The body guides the cross slide of an orbiting grinding head: 10 mm travel, 20 N at the wheel, 5 N m of tilt.

Depths from its front face; X along the slide, Y across:
- Slide: wings 67 wide to 9.8 deep, keel 46 wide to 43.5. It bears on the wall at Y -23.
- Gib beside the keel, back at Y 26.5, seated at depth 44. M6 screws press it at X ±40 and 14, depth 39.
- Two keepers in front: M6 on radius 64, at ±45°, ±90°, ±135°.
- Feed nut at centre, seated at depth 44: two M5 screws from behind, X ±6.5.
- Slide's pin, 10 mm, towards -Y at X 24.5, depth 36: stop it at both ends and show its travel in millimetres.
- Back plate: recess 100 x 3.5, bore 40, six M6 on radius 66, every 60° from 30°; oil at X ±58.

Swing limit 190; 100 a year.

Everything slides on this part, so its ways must be easy to grind. I turn a 148 mm disc, 49 thick, from 42CrMo4 and mill an open stepped channel right across: 68 mm wide and 10 deep, then from Y -23 to 27 down to 44. The guiding wall and both faces are ground, then all is blackened.

5 mm of floor remains, 8 inside the pilot. The 5 mm part is thin, but the back plate lies against it. The nut's screw heads sink 4.4 mm into the pilot, and their tops stand in the back plate's bore.

The gib's three screws run in 14 mm of thread at the bottom of 11 mm counterbores. A closed slot, 20 mm long, lets the 10 mm pin move exactly 10 mm, so it is the travel stop as well. It opens into a flat window with eleven engraved lines. Two 3 mm holes in the floor pass the oil.

The part in CadQuery (millimetres):

```python
"""Body. Its front face lies at Z 193, and depth runs along +Z."""

import cadquery as cq
from math import cos, radians, sin

TRAVEL = 10
BODY_D = 148
BODY_Z = 193
LEDGE_Z = 203
FLOOR_Z = 237
BODY_END = 242
PILOT_D = 100
PILOT_H = 3
WING_Y = 34
KEEL_Y = 23
GIB_T = 3.5
GAP = 0.5
BODY = [(PILOT_D - 1, BODY_END + PILOT_H), (PILOT_D - 0.08, BODY_END + PILOT_H - 0.5), (PILOT_D - 0.08, BODY_END), (BODY_D, BODY_END), (BODY_D, BODY_Z)]
CHANNEL = (-KEEL_Y, KEEL_Y + GIB_T + GAP)
KEEPER_SCREW_R, KEEPER_ANGLES = 64, (45, 90, 135)
KEEPER_TAP = (5, 14.5, 6, 12)  # d, depth, tap, tap_depth
WINDOW_ANGLE, WINDOW_W, WINDOW_Z, WINDOW_FLOOR, WINDOW_CORNER = -66, 26, (197, 237), 70.5, 3.5
POINTER_D = 10
POINTER_X = 24.5
POINTER_Z = 229
SLOT_W = POINTER_D + 0.4
TICK_DEPTH = 0.15
GIB_SCREW_X = 40
LOCK_X = 14
GIB_SCREW_Z = 232
GIB_TAP = (6, 11, 33, BODY_D / 2 - CHANNEL[1])  # tap, cbore, cbore_depth, depth
OILER_X = 58
OILWAY_D = 3
NUT_SCREW_X = 6.5
NUT_HOLE = (5.5, 9.5, 4.4)  # d, cbore, cbore_depth
PLATE_SCREW_R = 66
PLATE_TAP = (5, 12, 6, 9.5)  # d, depth, tap, tap_depth
WALL = 18


def polar(r, angle):
    return r * cos(radians(angle)), r * sin(radians(angle))


WINDOW = cq.Plane(
    origin=(*polar(WINDOW_FLOOR, WINDOW_ANGLE), 0),
    xDir=(0, 0, 1),
    normal=(*polar(1, WINDOW_ANGLE), 0),
)


def window_tick(k):
    """The tick that the pointer's line meets at k mm of offset."""
    u = (POINTER_X + k - WINDOW_FLOOR * cos(radians(WINDOW_ANGLE))) / sin(radians(WINDOW_ANGLE))
    start, end = POINTER_Z - (20 if k % 5 == 0 else 13), POINTER_Z - 7
    plane = cq.Plane(origin=WINDOW.toWorldCoords((start, u)), xDir=WINDOW.zDir, normal=(0, 0, 1))
    return (
        cq.Workplane(plane)
        .polyline([(-TICK_DEPTH, 0), (0.1, -TICK_DEPTH - 0.1), (0.1, TICK_DEPTH + 0.1)])
        .close()
        .extrude(end - start)
    )


def tapped(d, depth, tap, tap_depth):
    """A tapped hole with a drill point, down from the origin."""
    return (
        cq.Workplane("XZ")
        .polyline([
            (0, 0),
            (tap / 2, 0),
            (tap / 2, -tap_depth),
            (d / 2, -tap_depth),
            (d / 2, -depth),
            (0, -depth - 0.3 * d),
        ])
        .close()
        .revolve()
        .val()
    )


body = (
    cq.Workplane("XZ")
    .polyline([(0, BODY_END + PILOT_H)] + [(d / 2, z) for d, z in BODY] + [(0, BODY_Z)])
    .close()
    .revolve()
)

wings = cq.Workplane("XY", origin=(-BODY_D, -WING_Y, BODY_Z)).box(
    2 * BODY_D, 2 * WING_Y, LEDGE_Z - BODY_Z, centered=False
)
channel = cq.Workplane("XY", origin=(-BODY_D, CHANNEL[0], BODY_Z)).box(
    2 * BODY_D, CHANNEL[1] - CHANNEL[0], FLOOR_Z - BODY_Z, centered=False
)
body = body.cut(wings).cut(channel)

window = (
    cq.Workplane(WINDOW)
    .center(sum(WINDOW_Z) / 2, 0)
    .sketch()
    .rect(WINDOW_Z[1] - WINDOW_Z[0], WINDOW_W)
    .vertices()
    .fillet(WINDOW_CORNER)
    .finalize()
    .extrude(WALL)
)
body = body.cut(window)
for k in range(TRAVEL + 1):
    body = body.cut(window_tick(k))

pointer_slot = (
    cq.Workplane("XZ")
    .center(POINTER_X + TRAVEL / 2, POINTER_Z)
    .slot2D(TRAVEL + POINTER_D, SLOT_W)
    .extrude(BODY_D / 2)
)
body = body.cut(pointer_slot)

keeper_tap = tapped(*KEEPER_TAP)
plate_tap = tapped(*PLATE_TAP)

body = (
    body.copyWorkplane(cq.Workplane(cq.Plane((0, 0, BODY_Z), (1, 0, 0), (0, 0, -1))))
    .pushPoints([polar(KEEPER_SCREW_R, s * a) for s in (1, -1) for a in KEEPER_ANGLES])
    .cutEach(lambda loc: keeper_tap.moved(loc), True)
)
body = (
    body.copyWorkplane(cq.Workplane("XY", origin=(0, 0, BODY_END)))
    .polarArray(PLATE_SCREW_R, 30, 360, 6)
    .cutEach(lambda loc: plate_tap.moved(loc), True)
)
body = (
    body.copyWorkplane(cq.Workplane("XY", origin=(0, 0, BODY_END + PILOT_H)))
    .pushPoints([(-NUT_SCREW_X, 0), (NUT_SCREW_X, 0)])
    .cboreHole(*NUT_HOLE)
)
body = (
    body.copyWorkplane(cq.Workplane("ZX", origin=(0, BODY_D / 2, 0)))
    .pushPoints([(GIB_SCREW_Z, x) for x in (-GIB_SCREW_X, GIB_SCREW_X, LOCK_X)])
    .cboreHole(*GIB_TAP)
)
body = (
    body.copyWorkplane(cq.Workplane("XY", origin=(0, 0, BODY_END)))
    .pushPoints([(-OILER_X, 0), (OILER_X, 0)])
    .hole(OILWAY_D)
)

result = body
```
